The middle body of a 100 mm square servo motor holds a steel stator 90.095 mm across, with a rim vee at (-11.6, 41) mm, from 16 to 106 mm behind the front face, and ends at 129 mm; covers enter 5 mm with O-ringed registers, 87.94 mm in front and 89.94 behind, each held by four M5 screws at (-28, 45) mm from the axis, seen from the rear, and its quarter turns. M8 screws with 13 mm heads pass along the corners on a 115 mm circle, and a terminal box centred at 107.5 mm on top has M3 screws on a 29.4 mm square, 5.4 mm collars that need 0.6 mm deep bare seats, an M4 earth screw, and a plug 17.3 mm wide rising between 117.4 and 123.4 mm. It takes 19.11 N m both ways, sheds 150 W and gets hosed; 10,000 a year.

The section hardly changes along the length, so I extrude it in 6063-T6, which conducts heat well and has no pores under a shrink fit. Corner channels 17 mm deep with a 7.5 mm radius clear the screw heads by about 1 mm. Shallow grooves on both sides add surface, and their floors step down to follow the bore.

The bore is turned in one clamping: 88 mm in front, then 90, which leaves a 1 mm shoulder for the stator at 16 mm. The 0.095 mm interference runs out after 92 K of heating, so epoxy goes in the joint and an M5 hole in the top takes a locking screw. A window of 19 x 10 mm passes the plug. All cover and box threads are blind, so water can't follow a screw in; the M3 holes stop 0.6 mm short of the bore. In front of the window a pad is milled through the paint for an earth lug.

CAD program (build123d, mm):

```python
"""Housing. z = 0 is its front face, z points to the rear and y up.

The ..._AT values count from the motor's mounting face, 14 mm in front of that.
"""

import math
from build123d import *

FRAME = 100
HOUSING_AT = 14
REAR_AT = 143
STACK_AT = 30
BOX_AT = 121.5
HOUSING_L = REAR_AT - HOUSING_AT
HALF = FRAME / 2
DRAFT = 1
LEAD_IN, DRILL_POINT = 0.5, 140
PITCH = {2.5: 0.45, 3: 0.5, 4: 0.7, 5: 0.8, 6: 1}
CHANNEL, CHANNEL_R, SHOULDER_R = 33, 7.5, 4  # corner channels for the mounting bolts
LAND, FIN_R, GROOVE_R = 7, 0.6, 1.2
FIRST_GROOVE, GROOVES = (9, 10.5, 47.8), [(13, 16, 46.4), (19, 22.5, 44.3)]  # from, to, floor
STATOR_D = 90
FRONT_BORE = 88
RELIEF_W = 1.5
RELIEF_H = 0.3
TIE_SCREW = (-28, 45)
TIE_THREAD_L = 14
WINDOW_AT, WINDOW_W, WINDOW_L, WINDOW_R = 132.5, 19, 10, 2.5  # way for the phase leads
EARTH_X = 10.5
EARTH_PAD_W, EARTH_PAD_RUN, EARTH_PAD_H = 8, 7, 0.3  # milled through the paint
VEE_X = -11.6
SET_SCREW_AT = 117
STOP_SEAT_D, STOP_SEAT_H, STOP_LEAD = 5.5, 0.6, 0.2  # bare seats in the housing that locate the box by its collars
MS_THREAD_L = 5.6  # the threads are blind, so that no water follows a screw in
MS_HOLES = 29.4


def lean(depth, angle=DRAFT):
    return depth * math.tan(math.radians(angle))


def turned(x, y, angle):
    return tuple(Vector(x, y).rotate(Axis.Z, angle))[:2]


TIE_SCREWS = [turned(*TIE_SCREW, 90 * k) for k in range(4)]
MS_SCREWS = [(a * MS_HOLES / 2, b * MS_HOLES / 2) for a, b in ((1, 1), (-1, 1), (-1, -1), (1, -1))]


def roof(y, z):
    """The plane that faces up at height y, with its origin over z."""
    return Plane((0, y, z), x_dir=(1, 0, 0), z_dir=(0, 1, 0))


def outline(points, plane=Plane.XY):
    """A closed outline through (x, y), or (x, y, corner radius)."""
    with BuildSketch(plane) as shape:
        with BuildLine():
            FilletPolyline(*[p[:2] for p in points], radius=[p[2] if len(p) > 2 else 0 for p in points], close=True)
        make_face()
    return shape.sketch


def half_section(points):
    """An outline of (radius, z), to be revolved about the shaft."""
    return outline(points, Plane.XZ)


def four_ways(quarter):
    """The first quadrant's points, mirrored into the other three."""
    upper = quarter + [(-x, y, *r) for x, y, *r in reversed(quarter)]
    return upper + [(x, -y, *r) for x, y, *r in reversed(upper)]


def drill_depth(d, thread_length):
    return thread_length + 1.6 * PITCH[d]


def tapped_hole(d, length):
    """A blind thread from z = 0 down, with its core hole and the drill's point."""
    core, bottom = (d - PITCH[d]) / 2, -drill_depth(d, length)
    with BuildPart() as hole:
        revolve(half_section([(0, 0), (d / 2, 0), (d / 2, -length), (core, -length), (core, bottom), (0, bottom - lean(core, 90 - DRILL_POINT / 2))]), Axis.Z)
    return hole.part


def housing_section():
    """The extruded outline: a middle land and three grooves above and below it on each side, flat top and underside."""
    start, end, floor = FIRST_GROOVE
    quarter = [(HALF, LAND, 1), (floor, start, FIN_R), (floor, end, FIN_R), (HALF, end, FIN_R)]
    for start, end, floor in GROOVES:
        quarter += [(HALF, start, FIN_R), (floor, start, GROOVE_R), (floor, end, GROOVE_R), (HALF, end, FIN_R)]
    return outline(four_ways(quarter + [(HALF, CHANNEL, SHOULDER_R), (CHANNEL, CHANNEL, CHANNEL_R), (CHANNEL, HALF, SHOULDER_R)]))


def housing_bore():
    """From the front: register, the stator's shoulder, and its seat, which is the rear register too."""
    front, seat, shoulder = FRONT_BORE / 2, STATOR_D / 2, STACK_AT - HOUSING_AT
    return [(front + LEAD_IN, 0), (front, 2 * LEAD_IN), (front, shoulder), (seat + RELIEF_H, shoulder), (seat + RELIEF_H, shoulder + RELIEF_W), (seat, shoulder + RELIEF_W),
            (seat, HOUSING_L - 2 * LEAD_IN), (seat + LEAD_IN, HOUSING_L)]


def stop_seat():
    """A flat seat with a lead-in, from z = 0 down."""
    r = STOP_SEAT_D / 2
    with BuildPart() as seat:
        revolve(half_section([(0, 0), (r + STOP_LEAD, 0), (r, -STOP_LEAD), (r, -STOP_SEAT_H), (0, -STOP_SEAT_H)]), Axis.Z)
    return seat.part


top, wall = roof(HALF, BOX_AT - HOUSING_AT), 10
with BuildPart() as housing:
    extrude(housing_section(), HOUSING_L)
    revolve(half_section([(0, 0), *housing_bore(), (0, HOUSING_L)]), Axis.Z, mode=Mode.SUBTRACT)
    with Locations(*[Location((x, y, z), (tilt, 0, 0)) for x, y in TIE_SCREWS for z, tilt in ((0, 180), (HOUSING_L, 0))]):
        add(tapped_hole(5, TIE_THREAD_L), mode=Mode.SUBTRACT)
    with Locations(*[top.location * Pos(x, y) for x, y in MS_SCREWS]):
        add(tapped_hole(3, MS_THREAD_L), mode=Mode.SUBTRACT)
        add(stop_seat(), mode=Mode.SUBTRACT)
    with BuildSketch(top):
        with Locations((EARTH_X - EARTH_PAD_RUN / 2, 0)):
            SlotCenterToCenter(EARTH_PAD_RUN, EARTH_PAD_W)
    extrude(amount=-EARTH_PAD_H, mode=Mode.SUBTRACT)
    with BuildSketch(top):
        with Locations((EARTH_X, 0)):
            Circle(4 / 2)
        with Locations((VEE_X, BOX_AT - SET_SCREW_AT)):
            Circle(5 / 2)
        with Locations((0, BOX_AT - WINDOW_AT)):
            RectangleRounded(WINDOW_W, WINDOW_L, WINDOW_R)
    extrude(amount=-wall, mode=Mode.SUBTRACT)

result = housing.part
```
